Design a fixed cover for the small crank inside a switch lever, to keep fingers off it from the front. All sizes count from the lever's pivot axis, which is parallel to the cabinet's front wall.

The crank and its rod sweep a radius of 31.5 mm. Outside them swings the lever's fork, 27.3 mm wide inside, through 80° to each side of straight out. The root of the fork passes at 39.2 mm radius. The cover has to stand between the two.

It sits on the lever's housing. The housing's two feet face forward, 15.3 mm behind the axis. They are 25.4 mm wide and end 62 mm above and below it. Each has a 9 mm hole at 51 mm, for the M8 screws that hold the housing to the wall. Between the feet stand two cheeks, 69 mm long and centred on the axis.

The cover takes no part in the drive, but must bear knocks. Use is indoors, and 3,000 switches a year take one each.

The crank, the rod's end and the fork all circle the pivot, so the cover is an arch on the same centre. It is made of 3.04 mm strip, with its inner face at 35 mm radius and its outer face at 38 mm. That leaves 3.5 mm to the crank and 1.2 mm to the fork's root. A width of 25.4 mm matches the housing and leaves 0.95 mm to each side of the fork.

Behind the axis the arch runs into straight legs, 70 mm apart inside, which clear the ends of the cheeks by about 0.5 mm. The legs turn out into feet that end flush with the housing's. Their 9 mm holes take the housing's own screws, so the cover needs no fixings of its own.

S235 bends easily to the 3 mm inside radius at the feet. The blank is laser-cut, then one press tool forms the arch and six shallow dimples, 0.6 mm deep. The dimples still leave 2.9 mm to the crank. Zinc plating suits indoor air.

The model, in build123d:

```python
"""Guard. X runs along the lever's pivot axis, Y points up and Z forward, away from the wall; the origin is on the axis, midway across the guard."""

from build123d import *

M8_HOLE = 9
PANEL = 18
PANEL_HOLES = 102
HOUSING_L = 124
HOUSING_W = 25.4
HOUSING_T = 2.66
GUARD_R, GUARD_T, GUARD_BEND = 36.5, 3.04, 3
PIP_R, PIP_DEEP, PIP_PITCH, PIP_ANGLES = 3.5, 0.6, 10, (-45, 0, 45)


def both_sides(half):
    return [(-x, y) for x, y in reversed(half)] + half


def arch(inset, width, length):
    """All that lies under the guard's outer face (inset 0) or its inner face (inset GUARD_T)."""
    r, foot = GUARD_R + GUARD_T / 2 - inset, HOUSING_T + GUARD_T - PANEL - inset
    with BuildPart(mode=Mode.PRIVATE) as p:
        with BuildSketch(Plane.YZ) as section:
            Polygon(*both_sides([(length / 2, -2 * PANEL), (length / 2, foot), (r, foot), (r, 0)]), align=None)
            fillet(section.vertices().group_by(Axis.Y)[1].sort_by(Axis.X)[1:3], GUARD_BEND + inset)
            add(split(Circle(r, mode=Mode.PRIVATE), Plane.ZX, mode=Mode.PRIVATE))
        extrude(amount=width / 2, both=True)
        with Locations(*[Rot(a, 0, 0) * Pos(s * PIP_PITCH / 2, 0, r + PIP_R - PIP_DEEP) * Rot(0, 90, 0) for a in PIP_ANGLES for s in (-1, 1)]):
            Sphere(PIP_R, mode=Mode.SUBTRACT)
    return p.part


with BuildPart() as p:
    add(arch(0, HOUSING_W, HOUSING_L))
    add(arch(GUARD_T, HOUSING_W, HOUSING_L), mode=Mode.SUBTRACT)
    with GridLocations(0, PANEL_HOLES, 1, 2):
        Hole(M8_HOLE / 2)

result = p.part
```
